- Rear wall of an instrument's head, z 703 to 1000, between hood edges at x ±108.5. It carries fan and data board.
- Datum: x from the middle (right, seen from the front), z from the ground.
- Two posts inside have M4 threads at x ±98, z 740 and 950.
- Screen bracket: 50 wide, crosses the panel at z 960 to 984. Its spindle hangs down to z 935 outside the panel. The panel must come off straight backward with the screen in place.
- Fan 92 at x 36, z 865: bolts on 82.5 square, about 60 m³/h inward. The air must also get out.
- Data board: standoffs at x ±80, z 728 and 802. Sockets at z 765: D-sub 25 at x −44 (shell 39 x 8, screws 47 apart), D-sub 9 at x 10 (17 x 8, 25 apart), LAN at x 58 (opening 18 x 23).
- Screen cable in a 16 mm grommet at x −35, z 908.
- Indoors; 600 a year.

I make the panel as a flat laser-cut sheet of 1.2 mm DC01, powder coated. All its features are openings, so nothing needs folding. At 215 mm wide it leaves 1 mm to the hood on each side.

The notch at the top is 52 mm wide, 1 mm clear of the bracket at each side. The bracket alone would need it only down to z 960. I cut it to z 933, 2 mm below the spindle's end, so that the panel can be drawn off backward past the spindle while the screen stays on.

The fan blows in through nine 5 mm slots. They have about 3,300 mm², so 60 m³/h passes at 5 m/s. Ten slots of 56 x 5 mm beside them let air out again.

The D-sub openings are about 1 mm larger all round than the shells. The standoffs are pressed in after coating, so their 4.2 mm holes are masked.

CAD program (CadQuery, mm):

```python
"""Head panel."""

import math
import cadquery as cq

HEAD_Z = 703
TOP_Z = 1000
SKIN = 1.2
HEAD_POST_X = 108
HEAD_PANEL_SCREW_X = 98
HEAD_SCREW_ZS = (740, 950)
SWIVEL_Z = 985
NECK = (50, 38)
SPINDLE_L = 50
BOARD_EDGE = 5
HEAD_FAN = (92, 82.5)
HEAD_FAN_AT = (36, 865)
SCREEN_CABLE_AT = (-35, 908)
DATA_BOARD = (170, 84)
DATA_AT = (0, 765)
DATA_PORTS = {"D-sub 25": (-44, 41, 10.5), "D-sub 9": (10, 19.2, 10.5), "RJ45": (58, 18, 23)}  # x, and the width and height of its opening
PORT_PEGS = [(47.04, 0), (25, 0), (11.4, 3.7)]
SIDES = (1, -1)
CLEAR = {3: 3.4, 4: 4.5, 5: 5.5, 6: 6.6, 8: 9, 10: 11, 12: 13.5}


def corners(w, h=None, at=(0, 0)):
    return [(at[0] + a * w / 2, at[1] + b * (h or w) / 2) for a in SIDES for b in SIDES]


def board_holes(size, at=(0, 0)):
    return corners(size[0] - 2 * BOARD_EDGE, size[1] - 2 * BOARD_EDGE, at)


def centred(w, h, r, at):
    """A plate of the skin's thickness with rounded corners"""
    return cq.Workplane("XZ").moveTo(*at).rect(w, h).extrude(-SKIN).edges("|Y").fillet(r)


def drill(body, d, places):
    return body.pushPoints(places).circle(d / 2).cutBlind(-SKIN)


def fan_grille(body, fan, at):
    """Slots of 5 within the fan's circle, and its screw holes"""
    r = fan[0] / 2 - 3
    for k in range(-int((r - 6) // 8), int((r - 6) // 8) + 1):
        length = 2 * round(math.sqrt(r * r - (8 * k) ** 2))
        body = body.pushPoints([(at[0], at[1] + 8 * k)]).slot2D(length, 5).cutBlind(-SKIN)
    return drill(body, CLEAR[4], corners(fan[1], at=at))


def jack_xs():
    return [DATA_AT[0] + x + s * pitch / 2 for (x, _, _), (pitch, _) in zip(DATA_PORTS.values(), PORT_PEGS[:2]) for s in SIDES]


edge = HEAD_POST_X - 0.5
neck_z = SWIVEL_Z - SPINDLE_L - 2

panel = (
    centred(2 * edge, TOP_Z - HEAD_Z, 1, (0, (HEAD_Z + TOP_Z) / 2))
    .moveTo(0, (neck_z + TOP_Z) / 2)
    .rect(NECK[0] + 2, TOP_Z - neck_z)
    .cutBlind(-SKIN)
)
panel = fan_grille(panel, HEAD_FAN, HEAD_FAN_AT)
panel = panel.pushPoints([(-52, 815 + 8 * k) for k in range(10)]).slot2D(56, 5).cutBlind(-SKIN)
for x, w, h in DATA_PORTS.values():
    panel = panel.cut(centred(w, h, 1, (DATA_AT[0] + x, DATA_AT[1])))
panel = drill(panel, 3.2, [(x, DATA_AT[1]) for x in jack_xs()])
panel = drill(panel, 4.2, board_holes(DATA_BOARD, DATA_AT))
panel = drill(panel, 16, [SCREEN_CABLE_AT])
panel = drill(panel, CLEAR[4], [(s * HEAD_PANEL_SCREW_X, z) for s in SIDES for z in HEAD_SCREW_ZS])

result = panel
```
